Three keys on a digital micrometer have to work snap domes on a circuit board and keep coarse dirt out of the openings. The board lies 2.3 mm below the inside of the housing's face, which is 2 mm thick there and has three holes of 5 x 3 mm with corners of 1.3 mm radius, 10.5 mm apart in a row; under each hole stands a dome of 4 x 2.5 mm, 0.25 mm high, that snaps at 2.5 N. From the middle key's centre, 3 mm screw bosses stand 5.25 mm to either side and 1 mm below, and there is free room for 16 mm to the left, 14.2 mm to the right, 2.7 mm above and 1.6 mm below, which shrinks to 0.9 mm over the last 3 mm on the right; 20,000 sets a year, pressed with oily fingers.

One silicone moulding makes three keys, their return springs and a dirt barrier, and it needs no fixing because board and housing trap it. The mat is as thick as the gap, 2.3 mm.

Each key's place is hollowed from below, leaving a web 0.5 mm thick. The hollow runs right across the narrow mat, so a key hangs on two webs, left and right, and moves straight down.

The key tops measure 4.6 x 2.6 mm, 0.2 mm clear of the hole all round, and stand 0.8 mm above the face. Under each, a stem narrows to 1.4 mm so that it presses the dome's crown and not its ends. It stops 0.05 mm above the crown, so an untouched key puts no load on the dome.

Slots 3.2 mm wide, open at the lower edge, fit round the two screw bosses and locate the mat.

CAD program (CadQuery, mm):

```python
"""Keypad. The middle key's centre is at x = 117, y = -10.8; z = 0 is the board's face, and z points out through the housing."""

import cadquery as cq

BOARD_T = 0.8
CEILING = 11.5
CLEAR = 0.2
KEY_Y, KEY_PITCH, KEY_HOLE, KEY_TOP = -10.8, 10.5, (5, 3), 14.3
KEYS = [(117 + k * KEY_PITCH, KEY_Y) for k in (-1, 0, 1)]
BOARD_Z = 8.4
KEY_WEB = 0.5
STEM_GAP = 0.3
BOARD_TOP = BOARD_Z + BOARD_T
BOARD_SCREWS = [(98, 0), *((x + KEY_PITCH / 2, -11.8) for x, _ in KEYS[:2]), (132.7, -9.7)]
KEY_MAT = [(101.8, -12.3), (128, -12.3), (131.1, -11.7), (131.1, -8.3), (101.8, -8.3)]
SMALL_BOSS = 3

high = CEILING - BOARD_TOP

# mat
keypad = cq.Workplane("XY").polyline(KEY_MAT).close().extrude(high).edges("|Z and <X").fillet(0.5)
slots = (
    cq.Workplane("XY")
    .pushPoints([(x, y - 1) for x, y in BOARD_SCREWS[1:3]])
    .slot2D(2 + SMALL_BOSS + CLEAR, SMALL_BOSS + CLEAR, 90)
    .extrude(high)
)
pockets = cq.Workplane("XY").pushPoints(KEYS).rect(KEY_HOLE[0] + 1, 6).extrude(high - KEY_WEB)
keypad = keypad.cut(slots).cut(pockets)

# stems, over the domes' crowns
stem = (
    cq.Workplane("XZ")
    .polyline([(0, STEM_GAP), (0.7, STEM_GAP), (1.2, STEM_GAP + 0.7), (1.2, high), (0, high)])
    .close()
    .revolve(360, (0, 0, 0), (0, 1, 0))
)
key = (
    cq.Workplane("XY", origin=(0, 0, high - KEY_WEB))
    .rect(KEY_HOLE[0] - 0.4, KEY_HOLE[1] - 0.4)
    .extrude(KEY_TOP - CEILING + KEY_WEB)
    .edges("|Z")
    .fillet(1.1)
    .faces(">Z")
    .edges()
    .fillet(0.5)
)
for x, y in KEYS:
    keypad = keypad.union(stem.translate((x, y, 0))).union(key.translate((x, y, 0)))

result = keypad
```
